- Links three things on a vertical axis: a rail carriage, a ball nut and, at the lower end, a nozzle unit.
- Datum: the carriage's mounting face, and the nut's flange at the top. Distances run down from the flange and out from the face.
- Carriage: centre 46 mm down, four M3 threads on a 20 mm square.
- Nut: axis 12 mm out; body 16 mm across and 16 long below its flange, M3 screws at ±10 across and ±5.75 out from its axis. The 8 mm screw runs on past it.
- Nozzle unit: M4 threads 109 and 119 mm down, ±13 mm across. Its axis is 62 mm out, and it can be pushed up with 500 N.
- A fixed stop, 16 mm wide, passes 1 mm behind the face.
- Light, as it is lifted at every stroke. Five a year.

Most of the slide is a flat plate, 124 x 38 x 7 mm. Only its top 20 mm rise to 24 mm, to surround the nut.

An upward blow of 500 N on the nozzle, 58.5 mm from the plate's middle, bends it with 29 N m. Across the two lower carriage holes 31 mm of width remain, a modulus of 255 mm³, so the stress is 115 MPa. 6061-T6 stands about twice that, and a thicker plate would be dead weight.

The nut's seat is bored 16.5 mm, half a millimetre over its body. The nut can then settle on the screw's own line before its flange is tightened, and the screw does not bind. Below it a 9.5 mm hole lets the screw pass.

The nozzle unit's M4 heads lie behind the plate, 13 mm from the middle. They pass the stop with 1.5 mm on each side.

It is milled from a block, then stood on end for the nut's seat.

The part in FreeCAD (millimetres):

```python
"""Z slide. x runs down from the nut's flange; it sits on the carriage with z = 0."""

import FreeCAD as App
import Part
from FreeCAD import Vector


def pair(v):
    return (-v, v)


def grid(xs, ys):
    return [(x, y) for x in xs for y in ys]


PITCH = {2.5: 0.45, 3: 0.5, 4: 0.7, 5: 0.8, 6: 1, 8: 1.25, 16: 2}  # ISO metric coarse
CLEARANCE = {2.5: 2.9, 3: 3.4, 4: 4.5, 5: 5.5, 6: 6.6, 8: 9}  # ISO 273 medium
LEAD_IN = 0.5
GUIDE_12 = dict(top=13, holes=grid(pair(10), pair(10)))  # miniature rail 12, long carriage
SCREW_8 = dict(axis=25, nut=(16, 20), holes=grid(pair(10), pair(5.75)))
Z_SLIDE = (124, 38, 24)
Z_SLIDE_T = 7
Z_EAR = 20
Z_CARRIAGE_AT = 46
Z_SLIDE_SPOTS = grid((109, 119), pair(13))
Z_NUT_PLAY = 0.5  # the nut finds the screw's line before its flange is tightened
INTO = {"-X": Vector(1, 0, 0), "+Z": Vector(0, 0, -1)}  # drilling direction for each face


def on(face, level, spots):
    """Places on a face that looks the given way; a spot lists the two other coordinates in x, y, z order."""
    k = "XYZ".index(face[1])
    return [(Vector(*spot[:k], level, *spot[k:]), INTO[face]) for spot in spots]


def moved(spots, by):
    return [(x + by[0], y + by[1]) for x, y in spots]


def drill(places, d, depth):
    return [Part.makeCylinder(d / 2, depth, point, direction) for point, direction in places]


def bore(places, d, depth):
    """A fitting hole with a lead-in."""
    return drill(places, d, depth) + [
        Part.makeCone(d / 2 + LEAD_IN, d / 2, LEAD_IN, point, direction) for point, direction in places
    ]


def clear(places, m, depth):
    return drill(places, CLEARANCE[m], depth)


def tap(places, m, depth):
    """A blind thread, with its tap drill three pitches deeper."""
    return drill(places, m, depth) + drill(places, round(m - PITCH[m] + 0.01, 1), depth + 3 * PITCH[m])


length, width, height = Z_SLIDE
axis = (0, SCREW_8["axis"] - GUIDE_12["top"])

slide = Part.makeBox(length, width, Z_SLIDE_T, Vector(0, -width / 2, 0))
slide = slide.fuse(Part.makeBox(Z_EAR, width, height, Vector(0, -width / 2, 0))).removeSplitter()

holes = bore(on("-X", 0, [axis]), SCREW_8["nut"][0] + Z_NUT_PLAY, Z_EAR - 3)
holes += drill(on("-X", 0, [axis]), 9.5, Z_EAR)
holes += tap(on("-X", 0, moved(SCREW_8["holes"], axis)), 3, 8)
holes += clear(on("+Z", Z_SLIDE_T, moved(GUIDE_12["holes"], (Z_CARRIAGE_AT, 0))), 3, Z_SLIDE_T)
holes += clear(on("+Z", Z_SLIDE_T, Z_SLIDE_SPOTS), 4, Z_SLIDE_T)
for hole in holes:
    slide = slide.cut(hole)

result = slide.removeSplitter()
Part.show(result)
```
